The shaft of a direct-drive servo motor carries its rotor, two bearings and an encoder. Distances run from the mounting face, where the output end starts: 24 j6 x 50 mm forward, with an 8 x 7 x 32 mm key and an M8 thread in the tip. Behind the face sit an optional 30 mm seal up to 8 mm, a 30 x 16 mm bearing from 10 to 26 mm secured by a circlip, a rotor pack with a 28 mm bore from 35.9 to 118.1 mm driven by a 5 x 5 x 56 mm key, a 17 x 12 mm bearing from 125 mm, and from 147 mm an encoder hub with a 10 mm bore, 14.5 mm deep, drawn on by an M4 screw. It bears 640 N across the middle of the output end, 20.3 N m and 4,000 rpm. Output is 6,000 shafts a year.

Bending at the 24 mm shoulder is 640 × 25 / 1,357 = 12 MPa, so the seats set the diameters, not strength. I turn the shaft from 42CrMo4 bar and grind the journals between the centres at both ends.

Everything goes on from its own end toward a 36 mm collar between 26 and 35.9 mm. Its front face locates the bearing, its rear face the rotor pack. The bearing seat is 30.006 mm for a tight ring. The seal's land ahead of it is only 29.95 mm, so the bearing slides over without scoring it. As it comes from the bar, at about 30 HRC, this land is too soft for the optional seal: the lip rubs at 6.3 m/s and would wear a groove. So I have the land induction-hardened to at least 55 HRC, 1 mm deep, before it is ground. The circlip's groove starts exactly at the bearing's face, and is cut after the hardening, because its sharp corners could crack in the quench.

The rotor seat is 28.03 mm, for parts shrunk on hot. Behind it a 22 mm collar stops the rear bearing. The encoder's stub is 0.02 mm under its hub, so that it comes off for service. Both keyways lie in one line and are milled in one setting, with curved run-outs.

The model, in CadQuery:

```python
"""Shaft."""

from math import radians, tan
import cadquery as cq

SEAL_LEAD_IN = (0.4, 1.1)       # on the seal's land: across and along
LEAD_IN = 0.5
TIP_TAP = (8, 1.25, 19, 24)     # DIN 332 D
STUB_TAP = (4, 0.7, 13, 16)
TIP_CENTRE, STUB_CENTRE = 11, 5.5  # mouths of the 60 degree centres
DRILL_POINT = 140
SHAFT_D, SHAFT_L = 24, 50
KEY_W = 8
KEY_L = 32
KEYWAY_DEPTH = 4
RUN_OUT_R = 16
KEY_FIT = 0.03
FRONT_BEARING, FRONT_BEARING_AT = (30, 62, 16, 40.3), -10   # 6206, 20.3 kN
REAR_BEARING, REAR_BEARING_AT = (17, 40, 12, 24.4), -125    # 6203
FRONT_FIT, REAR_FIT = 0.006, 0.005  # the middle of k5
SEAL_LAND_D = 29.95             # inside the seal's h11, so that the bearing passes without scoring it; induction-hardened to 55 HRC or more, then ground
SHAFT_CLIP = (28.6, 1.5, 1.6)   # DIN 471 groove, ring and groove width
RETAINER_AT = FRONT_BEARING_AT - FRONT_BEARING[2]
STACK_MID = -77
ROWS = 3
ROW_L = 25.4
SEAT_D, SEAT_FIT = 28, 0.03
ROTOR_KEY, ROTOR_KEY_L, ROTOR_KEY_SUNK, ROTOR_RUN_OUT_R = 5, 56, 3, 11  # DIN 6885 B, in line with the output key
RING_T = 3
COLLAR_D, REAR_COLLAR_D, NECK_D = 36, 22, 14
ROTOR_FRONT, ROTOR_REAR = STACK_MID + ROWS * ROW_L / 2, STACK_MID - ROWS * ROW_L / 2
STUB_D, STUB_AT, STUB_L, STUB_PLAY = 10, -147, 14, 0.02


def turned(points):
    """Revolves corners (r, z) about z."""
    return cq.Workplane("XZ").polyline(points).close().revolve(360, (0, 0, 0), (0, 1, 0))


def ring(outer, inner, z0, z1):
    return turned([(inner / 2, z0), (outer / 2, z0), (outer / 2, z1), (inner / 2, z1)])


def tapped(size):
    """Blind tapped hole, down from the origin."""
    d, pitch, thread, drill = size
    core = (d - pitch) / 2
    point = core / tan(radians(DRILL_POINT / 2))
    return turned([(0, 0), (d / 2, 0), (d / 2, -thread), (core, -thread), (core, -drill), (0, -drill - point)])


def shaft_steps():
    """Diameter, front end and rear end of each step, from the tip."""
    ends = [(SHAFT_D, 0), (SEAL_LAND_D, CLIP_GROOVE_AT + SHAFT_CLIP[2] / 2), (FRONT_BEARING[0] + FRONT_FIT, RETAINER_AT), (COLLAR_D, ROTOR_FRONT + RING_T),
            (SEAT_D + SEAT_FIT, ROTOR_REAR - RING_T - 1), (REAR_COLLAR_D, REAR_BEARING_AT), (REAR_BEARING[0] + REAR_FIT, REAR_BEARING_AT - REAR_BEARING[2] - 1),
            (NECK_D, STUB_AT), (STUB_D - STUB_PLAY, STUB_AT - STUB_L)]
    return [(d, front, rear) for (d, rear), front in zip(ends, [SHAFT_L, *[z for _, z in ends]])]


def shaft_profile():
    """Radius and z from the tip up to the collar, and from there to the rear end; each step but the front bearing's seat has a lead-in."""
    steps, front_half, rear_half = shaft_steps(), [], []
    for (d, front, rear), (across, along) in zip(steps, [(LEAD_IN, LEAD_IN), SEAL_LEAD_IN, (0, 0), (LEAD_IN, LEAD_IN)]):
        lead_in = [(d / 2 - across, front), (d / 2, front - along)] if across else [(d / 2, front)]
        front_half += [*lead_in, (d / 2, rear)]
    for d, front, rear in steps[3:]:
        rear_half += [(d / 2, front), (d / 2, rear + LEAD_IN), (d / 2 - LEAD_IN, rear)]
    return front_half[:-1], rear_half[1:]


CLIP_GROOVE_AT = FRONT_BEARING_AT
KEYWAY_FLOOR, KEYWAY_END = SHAFT_D / 2 - KEYWAY_DEPTH, SHAFT_L - KEY_L + 1
ROTOR_KEY_FLOOR = SEAT_D / 2 - ROTOR_KEY_SUNK


def make_shaft():
    (front_half, rear_half), tail = shaft_profile(), STUB_AT - STUB_L
    shaft = turned([(0, SHAFT_L - TIP_CENTRE / 2 / tan(radians(30))), (TIP_CENTRE / 2, SHAFT_L), *front_half, *rear_half,
                    (STUB_CENTRE / 2, tail), (0, tail + STUB_CENTRE / 2 / tan(radians(30)))])
    keyway = (
        cq.Workplane("YZ")
        .center(KEYWAY_FLOOR + RUN_OUT_R, KEYWAY_END + KEY_L / 2)
        .slot2D(KEY_L + 2 * RUN_OUT_R, 2 * RUN_OUT_R, 90)
        .extrude((KEY_W - KEY_FIT) / 2, both=True)
    )
    rotor_keyway = (
        cq.Workplane("YZ")
        .center(ROTOR_KEY_FLOOR + ROTOR_RUN_OUT_R, STACK_MID)
        .slot2D(ROTOR_KEY_L + 2 * ROTOR_RUN_OUT_R, 2 * ROTOR_RUN_OUT_R, 90)
        .extrude(ROTOR_KEY / 2, both=True)
    )
    return (
        shaft
        .cut(ring(COLLAR_D, SHAFT_CLIP[0], CLIP_GROOVE_AT, CLIP_GROOVE_AT + SHAFT_CLIP[2]))
        .cut(keyway)
        .cut(rotor_keyway)
        .cut(tapped(TIP_TAP).translate((0, 0, SHAFT_L)))
        .cut(tapped(STUB_TAP).rotate((0, 0, 0), (1, 0, 0), 180).translate((0, 0, tail)))
    )


result = make_shaft()
```
